Two ball bearings hold a ball screw against thrust in both directions. This part clamps their outer rings in the housing and keeps grease in. Heights are from the screw axis.
- The housing bore is 28 mm; the outer ring's face lies 2 mm below the housing's face. The housing has four M3 threads on a 27 mm square, 7.5 mm deep.
- The clamp force must land on the outer ring, which is solid outside a diameter of 23.5 mm.
- A 16 mm sleeve turns inside, sealed by a 16 × 24 × 4 lip seal that this part holds.
- Peak thrust toward this part is 2,150 N.
- Rubber buffers begin 19.5 mm above the axis. The carriage's screw heads come within 13 mm of the housing's face, so everything, fasteners included, stays inside that.
- One per slide, 1,000 a year.

The clamping must reach the bearings before the flange reaches the housing. The spigot is therefore 2.5 mm long where the ring lies 2 mm deep, and the flange stands 0.5 mm off. All the screw force then goes into the rings. At 0.8 N m, four M3 give about 4 × 0.8 / (0.2 × 0.003) = 5.3 kN, against 2,150 N of thrust.

I mill it from 6061-T6 with spigot and seal seat in one set-up, so that the lip runs true to the bearings. The spigot is 0.04 mm under the bore's size. The seal pocket is 4.5 mm deep, and the hole beyond it is 17 mm, clear of the turning sleeve.

The flange is a 34 mm square, 5 mm thick, rounded about the screw holes. It ends 2.5 mm below the buffers. With the screw heads it stands 8.5 mm from the housing.

The model, in CadQuery:

```python
"""Bearing cap."""

import cadquery as cq

EDGE = 0.4
CLEARANCE = {3: 3.4, 4: 4.5, 5: 5.5}
FIXED_BEARING = (12, 28, 8)
SEAL = (16, 24, 4)
SEAL_POCKET, SHAFT_HOLE = 4.5, 17
CAP_SIDE, CAP_T, CAP_R = 34, 5, 3.5
SPIGOT, SPIGOT_PLAY = 2.5, 0.04
CAP_HOLES = 27

cap = (
    cq.Workplane("YZ")
    .rect(CAP_SIDE, CAP_SIDE)
    .extrude(CAP_T)
    .edges("|X")
    .fillet(CAP_R)
    .faces("<X")
    .workplane(origin=(0, 0, 0))
    .circle((FIXED_BEARING[1] - SPIGOT_PLAY) / 2)
    .extrude(SPIGOT)
    .faces("<X")
    .edges()
    .chamfer(EDGE)
)
cap = (
    cap.faces("<X")
    .workplane(origin=(0, 0, 0))
    .hole(SEAL[1], SEAL_POCKET)
    .faces("<X")
    .edges(cq.selectors.RadiusNthSelector(0))
    .chamfer(EDGE)
)
cap = cap.faces("<X").workplane(origin=(0, 0, 0)).hole(SHAFT_HOLE)
cap = (
    cap.faces(">X")
    .workplane(origin=(0, 0, 0))
    .rect(CAP_HOLES, CAP_HOLES, forConstruction=True)
    .vertices()
    .hole(CLEARANCE[3])
)

result = cap
```
